Outer half of the fold joint in a drone's arm. It meets a fixed half at an upright stop plane, and the arm swings 90° down. Datum: tube axis at the stop plane, x outboard.

- Tube: 40 mm outside, end at x = 6 mm, with 4.1 mm cross holes at x = 41 mm. It must be held without glue, so that it can be replaced.
- Pivot: 6 mm pin across the arm, in the stop plane, 32 mm below the axis. It runs in two flanged bushes, 8 mm outside, flange 1 mm thick, in a fixed fork 19.2 mm wide.
- Folded stop: the fork's floor, 8.5 mm inboard of the stop plane.
- Latch: a 4 mm catch pin at x = 5.5 mm, 30 mm above the axis. The latch's slot is 10.6 mm wide.
- Cables pass through the middle.
- Thrust: 205 N upward at x = 468 mm.
- Spray mist. 2,400 a year.

Thrust gives 205 × 0.468 = 96 N m. It presses the upper faces together and pulls on the pin. Over 55 mm, from the pin to the top of a 46 mm square flange, that is 1.75 kN. The knuckle has 4 mm of metal round the bush and is 17 mm wide, so the pull is 1,750 / (2 × 4 × 17) = 13 MPa. With two bush flanges it fills 19 of the fork's 19.2 mm.

The knuckle's flat foot lies 8.5 mm below the pivot. Swung down 90°, it lands on the fork's floor.

I turn and mill it from 6061-T6. The sleeve is bored 40.1 mm, with a wall just under 2 mm, and slit underneath. M3 screws through two pairs of ears pinch it on the tube, and the side holes take blind rivets. A shoulder at 6 mm stops the tube and leaves a 34 mm cable way. The cables bend over its rim at the stop plane each time the arm folds, and a square edge there could chafe them through, so I round the rim to a 1 mm radius. The fork's rim takes the other half of the bend, and I ask its designer for the same radius. A 10 mm post carries the catch pin and fits the latch's slot.

The model, in build123d:

```python
"""Joint lug."""

from build123d import *

SIDES = (1, -1)
CLEAR = {3: 3.4, 4: 4.5, 5: 5.5, 6: 6.6}
SLEEVE_D, SLEEVE_L, SLEEVE_BORE, TUBE_STOP, JOINT_BORE = 44, 73, 40.1, 6, 34
FLANGE_W, FLANGE_T, FLANGE_R = 46, 11, 5
PIVOT_Z = -32
KNUCKLE_R = 8
KNUCKLE_L = 20
KNUCKLE_FOOT = 8.5
SLEEVE_SCREWS, SLEEVE_SCREW_Z, SLEEVE_EAR, KEEL_W, KEEL_Z, KEEL_BLEND, EAR_BLEND = (33, 66), -30, 9, 12, -22.5, 8.5, 4.1
SLIT_W, SLIT_SAW, SLIT_END = 1.5, 63, (52, -41)
LUG_W = 17
BUSH_D = 8
POST_W, POST_TOP = 10, 36
RIVET_X, RIVET_HOLE = 41, 4.1
LATCH_Z = 30
LATCH_PIN = 4
CATCH_X = 5.5
RIM_R = 1  # the cables bend over the cable way's rim when the arm folds


def outline(points, radius=0, mode=Mode.ADD):
    """A polygon with rounded corners, in the current sketch."""
    turn = sum(a[0] * b[1] - a[1] * b[0] for a, b in zip(points, [*points[1:], points[0]]))
    with BuildSketch(mode=Mode.PRIVATE) as shape:
        Polygon(*(points if turn > 0 else points[::-1]), align=None)
        if radius:
            fillet(shape.vertices(), radius)
    add(shape.sketch, mode=mode)


def rod(start, end, d, mode=Mode.ADD, d_end=None):
    """A cylinder or cone between two points, in the current part."""
    way = Vector(end) - Vector(start)
    plane = Plane(start, z_dir=way)
    add(Solid.make_cone(d / 2, d_end / 2, way.length, plane) if d_end else Solid.make_cylinder(d / 2, way.length, plane), mode=mode)


def turned(profile, mode=Mode.ADD, at=Location()):
    """A profile of (radius, height) revolved about z, in the current part."""
    face = Face(Wire.make_polygon([(r, 0, z) for r, z in profile]))
    add(at * Solid.revolve(face, 360, Axis.Z), mode=mode)


def joint_section(knuckle_w, foot, bore):
    """The extruded section of a joint half, across the arm: flange, latch post and knuckle."""
    with BuildSketch(mode=Mode.PRIVATE) as section:
        RectangleRounded(FLANGE_W, FLANGE_W, FLANGE_R)
        RectangleRounded(POST_W, POST_TOP, 1, align=(Align.CENTER, Align.MIN))
        RectangleRounded(knuckle_w, foot - PIVOT_Z, 0.5, align=(Align.CENTER, Align.MAX))
        Circle(bore / 2, mode=Mode.SUBTRACT)
    return section.sketch


def sleeve_section(width, depth):
    """The round sleeve, blended into the keel under it."""
    with BuildSketch(mode=Mode.PRIVATE) as section:
        Circle(SLEEVE_D / 2)
        RectangleRounded(width, depth, 0.5, align=(Align.CENTER, Align.MAX))
        fillet(section.vertices().filter_by(lambda v: -SLEEVE_D / 2 < v.Y < -1), KEEL_BLEND)
    return section.sketch


def sleeve_steps(knuckle_w, foot):
    """Section, start and end of the sleeve over its ears and over the knuckle."""
    return (sleeve_section(KEEL_W, SLEEVE_EAR / 2 + 0.5 - SLEEVE_SCREW_Z), KNUCKLE_L, SLEEVE_L), (sleeve_section(knuckle_w, foot - PIVOT_Z), FLANGE_T, KNUCKLE_L)


def keel_waste(way):
    """What is cut from the keel, seen from the side, to leave the two ears."""
    with BuildSketch(mode=Mode.PRIVATE) as waste:
        outline([(way * KNUCKLE_L, KEEL_Z), (way * KNUCKLE_L, -60), (way * (SLEEVE_L + 12), -60), (way * (SLEEVE_L + 12), KEEL_Z)])
        for x in SLEEVE_SCREWS:
            SlotCenterPoint((way * x, KEEL_Z), (way * x, SLEEVE_SCREW_Z), SLEEVE_EAR, mode=Mode.SUBTRACT)
        fillet(waste.vertices().group_by(Axis.Y)[-1], EAR_BLEND)
    return waste.sketch


def joint_half(way, knuckle_w, foot):
    """Flange, knuckle and a slit sleeve that two screws pinch on the tube; the sleeve points along x by way."""
    bore = SLEEVE_BORE / 2
    with BuildPart() as half:
        for section, start, end in ((joint_section(knuckle_w, foot, JOINT_BORE), 0, FLANGE_T), *sleeve_steps(knuckle_w, foot)[::-1]):
            with BuildSketch(Plane.YZ.offset(way * start)):
                add(section)
            extrude(amount=way * (end - start))
        extrude(Plane.XZ * keel_waste(way), KEEL_W, both=True, mode=Mode.SUBTRACT)
        turned([(0, TUBE_STOP), (bore, TUBE_STOP), (bore, SLEEVE_L - 0.5), (bore + 0.5, SLEEVE_L), (0, SLEEVE_L)], Mode.SUBTRACT, Rot(0, 90 * way, 0))
        with BuildSketch(Plane.XZ):
            SlotCenterPoint((way * SLEEVE_L, SLIT_END[1]), (way * SLIT_END[0], SLIT_END[1]), SLIT_SAW)
        extrude(amount=SLIT_W / 2, both=True, mode=Mode.SUBTRACT)
        for x in SLEEVE_SCREWS:
            for side, d in zip(SIDES, (CLEAR[3], 3)):
                rod((way * x, 0, SLEEVE_SCREW_Z), (way * x, side * KEEL_W, SLEEVE_SCREW_Z), d, Mode.SUBTRACT)
        with BuildSketch(Plane.XZ):
            with Locations((0, PIVOT_Z)):
                Circle(KNUCKLE_R)
        extrude(amount=knuckle_w / 2, both=True)
        rod((way * RIVET_X, -SLEEVE_D, 0), (way * RIVET_X, SLEEVE_D, 0), RIVET_HOLE, Mode.SUBTRACT)
    return half.part


with BuildPart() as lug:
    add(joint_half(1, LUG_W, KNUCKLE_FOOT))
    rims = lug.edges().filter_by(GeomType.CIRCLE).filter_by(lambda e: abs(e.radius - JOINT_BORE / 2) < 0.1)
    fillet(rims.group_by(Axis.X)[0], RIM_R)  # the one at the stop plane
    rod((0, -LUG_W, PIVOT_Z), (0, LUG_W, PIVOT_Z), BUSH_D, Mode.SUBTRACT)
    rod((CATCH_X, -POST_W, LATCH_Z), (CATCH_X, POST_W, LATCH_Z), LATCH_PIN, Mode.SUBTRACT)

result = lug.part
```
